To match the eight channels of a pump, a user trims how hard each tube is squeezed, in seven steps of about 0.1 mm at the tube, by finger; 2,400 of these parts a year do it. From its 3 mm pin, which has a 5.2 head 1.8 high, a hinged bed's flat top lies 8 below and pushes up with about 16 N, while the bed's hinge is 53 to the left and the tube 24 to the left. A sprung pawl on the bed points right at the pin's height, its nose 10.4 left of the pin when free. The pocket is 5.3 deep, with a ceiling 8.5 above the pin, and opens at the right, where the frame ends 18 away and lets the part swing 21° each way.

Eccentric, notches and lever can be one piece, and at 2,400 a year a small mould pays. Acetal slides well on the bed and the pin. The part is 5.1 thick, with 0.6° draft.

The eccentric has a radius of 8 and sits 1.5 off the pin. The notches are 6.5° apart, but the pawl rides on the bed and follows them, so one click turns the lever 7.4° and moves the bed's top by 1.5 x sin 7.4° = 0.19 mm. The tube lies 29 of the 51.5 mm from hinge to cam, so it sees 0.11 mm. The third click each way would take 22°, so there the lever rests on the frame's stop at 21°, with the pawl past the tip and pressing it on; this last click gives 0.09 mm.

Seven notches between radius 10.5 and 11.1 face the pawl. They press its nose back about 0.2 mm in the middle notch. As the bed tilts, this grows to 0.3 mm two clicks tighter and falls to almost nothing two clicks looser, but a tip always presses it back 0.5 mm or more, so each click is felt.

The lever is 28 long and slopes down 15°, which brings its end about 9 mm outside the frame. The eccentric's top is cut flat at 6.5: a full circle would rise to 8.54 when turned and touch the ceiling. The gate goes on that flat, away from the working face. The pin's head is sunk in a 5.8 mm seat.

The model, in CadQuery:

```python
"""Squeeze cam."""

import math
import cadquery as cq


def polar(radius, degrees, x=0, y=0):
    return x + radius * math.cos(math.radians(degrees)), y + radius * math.sin(math.radians(degrees))


LEAF_T = 5.1
MOULD_DRAFT = 0.6
CAM_R = 8
CAM_THROW = 1.5
STUD_D = 3
CAM_TOP = 6.5
CLICK = 6.5
CLICKS = 7
RATCHET = (10.5, 11.1)
LEVER = (28, 6.5, 3.8)
LEVER_TURN = -15


def drafted(wire):
    """A leaf that hangs down from the outline and narrows by the mould's draft."""
    inset = LEAF_T * math.tan(math.radians(MOULD_DRAFT))
    bottom = wire.offset2D(-inset, "intersection")[0].moved(cq.Location((0, 0, -LEAF_T)))
    return cq.Workplane(obj=cq.Solid.makeLoft([wire, bottom], True))


def on_lever(along, side):
    """A point on the cam lever's upper (1) or lower (-1) flank, from the cam's pin."""
    length, root, tip = LEVER
    return polar(side * (root + (tip - root) * along / length) / 2, LEVER_TURN + 90, *polar(along, LEVER_TURN))


def make_squeeze_cam():
    """An eccentric with a thumb lever; its seven notches set the bed about 0.1 apart at the tube."""
    teeth = [polar(RATCHET[k % 2], 180 + CLICK / 2 * k) for k in range(-CLICKS, CLICKS + 1)]

    half_flat = math.sqrt(CAM_R**2 - CAM_TOP**2)
    eccentric = (
        cq.Workplane("XY")
        .moveTo(-CAM_THROW - half_flat, CAM_TOP)
        .threePointArc((-CAM_THROW, -CAM_R), (CAM_R - CAM_THROW, 0))
        .threePointArc(polar(CAM_R, 25, -CAM_THROW), (half_flat - CAM_THROW, CAM_TOP))
        .close()
        .val()
    )

    sector = [(0, 0), polar(8.5, 150), *teeth, polar(8.5, 210)]
    ratchet = cq.Wire.makePolygon([cq.Vector(*p) for p in sector], close=True)

    flanks = [on_lever(0, -1), on_lever(LEVER[0], -1), on_lever(LEVER[0], 1), on_lever(0, 1)]
    lever = cq.Wire.makePolygon([cq.Vector(*p) for p in flanks], close=True)
    lever = lever.fillet(1.2, [v for v in lever.Vertices() if v.X > LEVER[0] / 2])

    return (
        drafted(eccentric)
        .union(drafted(ratchet))
        .union(drafted(lever))
        .faces("<Z")
        .workplane(origin=(0, 0, -LEAF_T))
        .cboreHole(STUD_D + 0.2, 5.8, 2.2)
        .pushPoints([(-6.5, 0)])
        .hole(4, LEAF_T - 2.5)
    )


result = make_squeeze_cam()
```
